Three keyed hubs in a press drive slide onto their shaft ends and must not creep off. Their bores are 28, 30 and 30 mm with 0.8 mm chamfers, and the smallest hub face is 42 mm across with a 0.5 mm chamfer. Each hub stands 0.5 mm beyond its shaft, which has an M10 thread in its end; the screw carries a 16 mm spring washer. Torque goes through the keys, so only small axial forces remain. One part should serve all three places, 180 a year.

The part is a disc that spans the bore and bears on the hub, not on the shaft, which ends 0.5 mm lower. The largest chamfered bore is 31.6 mm and the smallest flat face 41 mm. A 40 mm disc therefore lands on every hub, with a ring 4 mm wide except at the keyway, and never overhangs.

It is 5 mm thick, with an 11 mm hole for the M10 screw and a 1 mm chamfer on the outer edge that faces the fitter.

Turning from C45 bar suits 180 a year: face, turn, drill, part off, then face the second side. Blackening is enough inside the casing.

The part in build123d (millimetres):

```python
"""Pulley washer."""

from build123d import *

CLEAR = {3: 3.4, 4: 4.5, 5: 5.5, 6: 6.6, 8: 9, 10: 11, 12: 13.5, 16: 17.5, 20: 22}  # ISO 273
END_WASHER_T = 5


def outline(points, plane=Plane.XY):
    """A polygon; a third number rounds that corner, or chamfers it if it is negative."""
    if sum(a[0] * b[1] - b[0] * a[1] for a, b in zip(points, [*points[1:], points[0]])) < 0:
        points = points[::-1]
    with BuildSketch(plane) as sketch:
        Polygon(*[point[:2] for point in points], align=None)
        for u, v, size in [point for point in points if any(point[2:])]:
            (fillet if size > 0 else chamfer)(sketch.vertices().sort_by_distance((u, v, 0))[0], abs(size))
    return sketch.sketch


def half_section(*points):
    """The (radius, z) outline of a turned piece."""
    return outline(list(points), Plane.XZ)


diameter = 40

with BuildPart() as washer:
    revolve(half_section((CLEAR[10] / 2, 0), (diameter / 2, 0), (diameter / 2, END_WASHER_T, -1), (CLEAR[10] / 2, END_WASHER_T)))

result = washer.part
```
